We need the flexible wall between nitrogen and oil in a motorcycle shock's reservoir.

The reservoir is a can of 42 mm bore, closed by a round cap. Take the cap's inner face as datum. Behind it the cap has a 36 mm lip, 3 mm thick, then a groove of 34 mm root diameter from 3 to 8 mm. The part must hold and seal there, between cap and can. Inward, the floor is 51.5 mm away, but the cap is pushed 4 mm further in while its clip is fitted.

The gas space must be at least 35 cm³, and each full stroke pushes in 8.9 cm³ of oil. Charge pressure is 1.1 MPa, rising to about 3.2 MPa when hot, nearly equal on both sides of the wall. Past the groove the cap is 41.9 mm in diameter, with open air behind it, so the rim must seal the full pressure. Temperature runs from -20 to 100 °C in damper oil. We build 20,000 a year.

The wall must fold easily, resist oil and seal at its rim, so this is a nitrile cup moulded in one piece.

It is 53 mm long and reaches 45 mm inward from the cap's face. That leaves 2.5 mm to the floor when the cap is pushed in. With a 1.5 mm wall it holds about 40 cm³. A full stroke then raises the gas from 1.1 to about 1.4 MPa if it stays cool: 1.2 x 40 / 31.1 - 0.1.

The outside tapers from 39 mm at the mouth to 37 mm at the closed end. This helps it out of the mould and leaves oil space along the can. A 10 mm radius at the closed end avoids a sharp fold.

The rim is a bead 4.6 mm thick radially. Groove and can leave it 4 mm, so it is squeezed by 0.6 mm, or 13%. It is 4.2 mm long in a 5 mm groove, which gives the squeezed rubber somewhere to go.

CAD program (CadQuery, mm):

```python
"""Bladder. z runs from the outside of the closed end toward the cap, whose inner face lies at z = 45."""

import cadquery as cq

GRIP = 0.4
CAN_BORE = 42
BEAD_D = 34
BLADDER_D, BLADDER_L, BLADDER_WALL, BLADDER_ROUND, BLADDER_BEAD = 39, 53, 1.5, 10, 4

bead = BLADDER_L - BLADDER_BEAD

body = (
    cq.Workplane(obj=cq.Solid.makeCone((BLADDER_D - 2) / 2, BLADDER_D / 2, bead))
    .edges("<Z")
    .fillet(BLADDER_ROUND)
    .faces(">Z")
    .shell(-BLADDER_WALL)
)

profile = (
    cq.Sketch()
    .push([((CAN_BORE + BEAD_D + GRIP) / 4, (bead + BLADDER_L - 0.2) / 2)])
    .rect((CAN_BORE - BEAD_D + 3 * GRIP) / 2, BLADDER_L - bead + 0.2)
    .reset()
    .vertices()
    .fillet(1)
)
ring = cq.Workplane("XZ").placeSketch(profile).revolve(360, (0, 0, 0), (0, 1, 0))

result = body.union(ring)
```
